This rotor turns two sprung roller arms in a tube pump; 600 a year. z is from the deck, x and y from the axis. Shaft: Ø9.96, shoulder at z 8, tip at 31, flat 4.3 from the axis toward +y from z 23; 2.2 N·m peak. Arms lie from z 13.1 to 22.9 and pivot on shoulder screws (Ø6, M5) at (23, -12) and (-23, 12). The first arm's inner face is at x 17.5, from y -22 to 10.5; it must give 5° inward and stop both ways. Its spring, Ø7.5, 95 N, runs outward from x 6.5 at y 3, z 18. The second arm is the first turned by 180°. Rollers, Ø16, start at z 23 over (23, 10.5). The Ø6.4 tube runs at radius 32.8, z 30, and mustn't climb out. Room: Ø64 up to z 22.5, screw heads below to 7.2, cover at 41.

The rotor has to carry pivots, springs, stops and the drive in a Ø64 well. Milled from one piece of 6061, these stay true to each other, and the rotor is light.

A Ø62 disc, 5 thick, clears the well by 1 and the screw heads by 0.8. It holds the M5 pivot threads. On it stands a hub whose flanks are at x ±15.5. The arm can move 2 mm before it meets the flank, which at 22.5 from the pivot is 5°. Pads at ±17.5 catch the arm's tail the other way. The hub ends at z 22.7, because the rollers sweep over its edge at 23.

Spring pockets of Ø7.8 leave 1.5 mm to the shaft's bore. A Ø20 boss rises to z 40, 1 under the cover. Its M4 set screw bears on the flat, and a cross hole at z 36 takes a Ø4 pin that passes 0.8 above the tube and keeps it down.

The model, in FreeCAD:

```python
"""Pump rotor. The pads at the hub's corners stop the arms' tails; the hub's flanks stop their heads."""

import FreeCAD as App
import Part
from FreeCAD import Vector

RACE_H = 41
ROTOR_Z = (8, 13)
ROTOR_GRUB_Z = 27
GUIDE_PIN_Z = 36
HUB_HALF = 15.5
ARM_X = 23
PIVOT_Y = -12
ARM_R = 5.5
ARM_T = 9.8
ARM_FOOT = ROTOR_Z[1] + 0.1
ROLLER_SPRING = dict(wire=1.4, outer=7.5, active_coils=8, free_length=22.4, fitted_length=18)
SPRING_X, SPRING_Y, SPRING_Z = 6.5, 3, 18
PIN_HOLE = {3: 2.98, 4: 3.98}  # reamed for dowels m6 to be pressed in


def rod(d, start, end, at=(0, 0), along="z"):
    """A cylinder along an axis; at holds its other two coordinates."""
    low = min(start, end)
    u, v = at
    base, way = {
        "x": (Vector(low, u, v), Vector(1, 0, 0)),
        "y": (Vector(u, low, v), Vector(0, 1, 0)),
        "z": (Vector(u, v, low), Vector(0, 0, 1)),
    }[along]
    return Part.makeCylinder(d / 2, abs(end - start), base, way)


def prism(corners, start, end):
    """Extrudes a polygon of (x, y) corners along z."""
    points = [Vector(x, y, start) for x, y in corners]
    face = Part.Face(Part.makePolygon(points + points[:1]))
    return face.extrude(Vector(0, 0, end - start))


pad = ARM_X - ARM_R
half = [(HUB_HALF, 22), (HUB_HALF, -11), (pad, -17), (pad, -22)]
hub = prism(half + [(-x, -y) for x, y in half], ROTOR_Z[1], ARM_FOOT + ARM_T - 0.2)
part = rod(62, *ROTOR_Z).multiFuse([hub, rod(20, ROTOR_Z[1], RACE_H - 1)]).removeSplitter()

bores = [rod(10, ROTOR_Z[0], RACE_H)]
bores += [rod(5, *ROTOR_Z, at) for at in [(ARM_X, PIVOT_Y), (-ARM_X, -PIVOT_Y)]]
for side in (-1, 1):
    bores.append(rod(ROLLER_SPRING["outer"] + 0.3, side * SPRING_X, side * HUB_HALF, (side * SPRING_Y, SPRING_Z), "x"))
# the cross holes run 1 mm past the neck's surface
bores.append(rod(4, 0, 11, (0, ROTOR_GRUB_Z), "y"))
bores.append(rod(PIN_HOLE[4], -11, 11, (0, GUIDE_PIN_Z), "y"))
for bore in bores:
    part = part.cut(bore)

result = part.removeSplitter()
Part.show(result)
```
